A measuring machine's hollow beam has a cable tray hanging behind it. This part closes the beam's left end and carries that end of the tray and a plastic end cap. Positions are (back, up) from the beam's lower rear edge.

- The beam's end has M8 threads at (−152, 24), (−13, 13) and (−14, 160). Don't stand out beyond its underside, which is level as far as (−110, 0) and then rises to (−180, 15), or its front face, which slopes from there to (−20, 175).
- Inside the tray: floor at −35, roof at 170, rear wall at 164, front wall at 68 with its top edge at 65.
- The tray's rear wall is screwed on with M4, at heights −10 and 145.
- The cap's spacers need M5 threads at (40, 135) and (125, 5).
- Load: 25 N from the tray, and knocks of 100 N.
- 200 a year.

Everything attaches in one plane or to an edge of it, so a flat plate is enough. I laser-cut it from 10 mm 6061.

The load doesn't set the thickness. The plate passes over the tray's front wall in a neck 100 mm high. There, a 100 N knock square to the plate, at an arm of up to 162 mm, gives 16 N·m and about 10 MPa. The M4 screws set it: they go into the plate's rear edge, and 10 mm leaves 3 mm of metal on each side of the thread.

The rear edge meets the tray's back wall. Floor and roof stay 0.5 mm clear, so coating thickness can't force the tray out of place. On the beam, the outline keeps at least 2 mm above the underside and behind the sloping face. Below the neck, between beam and tray, the plate is cut away, as nothing there needs it.

Screws alone hold the plate, the tray and the cap, so without holes it would carry nothing. It has, at the places given above, three 9 mm holes for the beam's M8 screws, two M5 threads right through for the cap's spacers, and two M4 threads 10 mm deep in the middle of the rear edge, where the drill goes 13 mm deep.

CAD program (OpenSCAD, mm):

```openscad
// Left end plate. Drawn in y (back) and z (up), with the beam's lower rear edge at y = 110, z = 805; the face at x = 10 lies on the beam.

$fn = 96;
eps = 0.01;

END_PLATE_T = 10;
END_PLATE_Z = [770.5, 974.5];  // 0.5 clear of the coated tray's floor and roof
// Corners as [y, z, fillet radius]
END_PLATE = [
    [-60, 820, 2],
    [0, 807],
    [112, 807, 3],
    [112, 874, 10],
    [180, 874, 2],
    [180, END_PLATE_Z[0], 4],
    [274, END_PLATE_Z[0], 4],
    [274, END_PLATE_Z[1], 4],
    [88, END_PLATE_Z[1]]
];
BEAM_END_SCREWS = [[-42, 829], [97, 818], [96, 965]];  // M8, into the beam
CAP_SCREWS = [[150, 940], [235, 810]];  // M5 threads for the cap's spacers
TRAY_SCREWS_Z = [795, 950];  // M4 threads in the rear edge

function xy(p) = [p[0], p[1]];
function unit(v) = v / norm(v);

// The points of corner p between its neighbours a and b, rounded if it has a radius
function corner(a, p, b) =
    len(p) < 3 ? [xy(p)] :
    let (
        r = p[2],
        u = unit(xy(a) - xy(p)),
        v = unit(xy(b) - xy(p)),
        half = acos(u * v) / 2,
        centre = xy(p) + unit(u + v) * r / sin(half),
        start = xy(p) + u * r / tan(half) - centre,
        from = atan2(start[1], start[0]),
        sweep = -sign(cross(u, v)) * (180 - 2 * half),
        steps = ceil($fn * abs(sweep) / 360)
    )
    [for (i = [0:steps]) let (w = from + sweep * i / steps) centre + r * [cos(w), sin(w)]];

// The face inside an outline
module sketch_of(outline) {
    n = len(outline);
    polygon([
        for (i = [0:n - 1])
            each corner(outline[(i + n - 1) % n], outline[i], outline[(i + 1) % n])
    ]);
}

// A hole through the plate's thickness
module through_hole(at, d) {
    translate([-eps, at[0], at[1]])
        rotate([0, 90, 0])
            cylinder(d = d, h = END_PLATE_T + 2 * eps);
}

// A hole in the rear edge, tapped to `depth` and drilled on to `core`
module edge_thread(z, d, depth, pitch, core) {
    translate([END_PLATE_T / 2, END_PLATE[6][0] + eps, z])
        rotate([90, 0, 0]) {
            cylinder(d = d, h = depth + eps);
            cylinder(d = d - pitch, h = core + eps);
        }
}

difference() {
    rotate([90, 0, 90])
        linear_extrude(height = END_PLATE_T)
            sketch_of(END_PLATE);

    for (at = BEAM_END_SCREWS) through_hole(at, 9);
    for (at = CAP_SCREWS) through_hole(at, 5);
    for (z = TRAY_SCREWS_Z) edge_thread(z, d = 4, depth = 10, pitch = 0.7, core = 13);
}
```
